The intake hoses of a dosing machine hang loose into supply bottles. Each needs an end piece that takes the hose to the bottom, keeps it there and holds a strainer.

Requirements:
- passes a bottle neck of 30 mm;
- heavy enough to pull down a stiff, curled plastic hose: 80 g or more;
- must not seal itself against a flat bottle floor;
- draws until no more than 8 mm of liquid is left;
- holds a rimmed filter disc, 10 mm across and 2 mm thick, against the suction, where it can't be knocked;
- takes a hose of 5 mm bore and 8 mm outside, pushed on by hand;
- flow 1.5 ml/s; salty, water-thin liquids, always immersed.

The yearly need is 1,500.

Weight and salt together point to solid 316. A body 24 mm across passes the 30 mm neck, and the whole piece, 52 mm long, holds about 13.1 cm³ of steel: 13.1 × 8 = 105 g.

The mouth is 18 mm wide. Two crossing slots, 10 mm wide and 5 mm deep, cut its rim into four feet, so liquid enters from the sides even when the piece stands flat. Standing upright, it draws air only once the level falls below the slots' 5 mm. Leaning by about 9°, it lets air in under the raised slot with 8 mm still left (18.8 × sin 9° + 5 × cos 9° = 7.9 mm). A stiff, curled hose can lean it further, and then the need of 8 mm is missed. So the hose's last stretch must be warmed and set straight, and the piece seen to stand upright in the bottle, before the liquid is drawn low.

The strainer presses into a 10 mm bore and rests against a step 20 mm above the floor. Suction pushes it onto that step, and the deep mouth protects it. Behind it an 8 mm chamber lets the filter's middle work before the flow narrows to a 3 mm bore.

The shoulder tapers towards the tail, so it doesn't catch in the neck on the way out. The tail's barb is 6.8 mm wide, with a 4.8 mm tip that enters the 5 mm hose. All of it is turned from bar except the slots, which are milled.

The model, in CadQuery:

```python
"""Sinker."""

import cadquery as cq

LEAD_IN = 0.5
STRAINER_D = 10
STRAINER_Z = 20
SINKER_D = 24
SINKER_L = 52
SINKER_NOTCH = (10, 5)
BARB = [(2.8, -12), (2.8, -4), (3.4, -4), (2.4, 0)]  # tail for 5 x 8 hose, from its tip
SINKER_OUT = [(SINKER_D / 2 - 1, 0), (SINKER_D / 2, 1), (SINKER_D / 2, 34), (7, 40), *((r, SINKER_L + z) for r, z in BARB)]
SINKER_IN = [(9, 0), (9, 8), (STRAINER_D / 2 + LEAD_IN, 8), (STRAINER_D / 2, 8 + LEAD_IN), (STRAINER_D / 2, STRAINER_Z), (4, STRAINER_Z), (4, 30), (1.5, 30), (1.5, SINKER_L)]

body = (
    cq.Workplane("XZ")
    .polyline(SINKER_OUT + SINKER_IN[::-1])
    .close()
    .revolve(360, (0, 0, 0), (0, 1, 0))
)

# the crown keeps the mouth off the bottle's floor
width, depth = SINKER_NOTCH
notches = (
    cq.Workplane("XY")
    .box(2 * SINKER_D, width, depth, centered=(True, True, False))
    .union(cq.Workplane("XY").box(width, 2 * SINKER_D, depth, centered=(True, True, False)))
)

result = body.cut(notches)
```
